A flat suction duct travels with the head of a laser cutter and ends in a round upright connector, which is the part wanted here. A flexible hose of 150 mm bore is pushed over it from above and held by a clip 12 mm wide. The aluminium duct, 80 mm wide, 18 mm high and 2 mm thick, enters from the front. Its underside is level with the connector's, its end lies 60 mm from the vertical axis, and it is welded in. A separate disc closes the bottom. Nothing may reach below that level, where the sheet passes. A hood begins 88 mm ahead of the axis and 88 mm up. The head brakes at 28 m/s², so weight counts. Hot smoke passes through, and the machines need 150 connectors a year.

The hose asks for a 150 mm cylinder and the duct for an opening in its side. I cut a strip of 5052-H32 by laser with the opening already in it, roll it and weld the seam. This alloy rolls without cracking and welds to the duct, and at 2 mm the two edges match for the torch.

The opening is 80.4 mm wide at the inner wall and 18 mm high, open at the bottom. The duct slips in with 0.2 mm a side and ends flush with the cup's underside. At its corners the duct just reaches past the inner wall, so it can be welded all round.

The cup is 50 mm high. Above the opening that leaves 32 mm of unbroken ring, enough for the hose and its 12 mm clip. The radius of 75 mm leaves 13 mm to the hood for the hose's own wall. The ring weighs about 0.12 kg, so braking it takes only 3 N.

The part in CadQuery (millimetres):

```python
"""Fume cup."""

import math
import cadquery as cq

SHEET = 2
DUCT_D = 150
FUME_DUCT = (80, 18, 2)
CUP_H = 50


def ring(outside, inside, length):
    return cq.Workplane("XY").circle(outside / 2).circle(inside / 2).extrude(length)


CUP_WINDOW = (FUME_DUCT[0] + 0.4, FUME_DUCT[1])
CUP_ANGLE = 2 * math.degrees(math.asin(CUP_WINDOW[0] / (DUCT_D - 2 * SHEET)))

window = (
    cq.Workplane("XZ")
    .moveTo(DUCT_D / 2, CUP_WINDOW[1] / 2)
    .rect(10, CUP_WINDOW[1])
    .revolve(CUP_ANGLE, (0, 0, 0), (0, 1, 0))
    .rotate((0, 0, 0), (0, 0, 1), -CUP_ANGLE / 2)
)

result = ring(DUCT_D, DUCT_D - 2 * SHEET, CUP_H).cut(window)
```
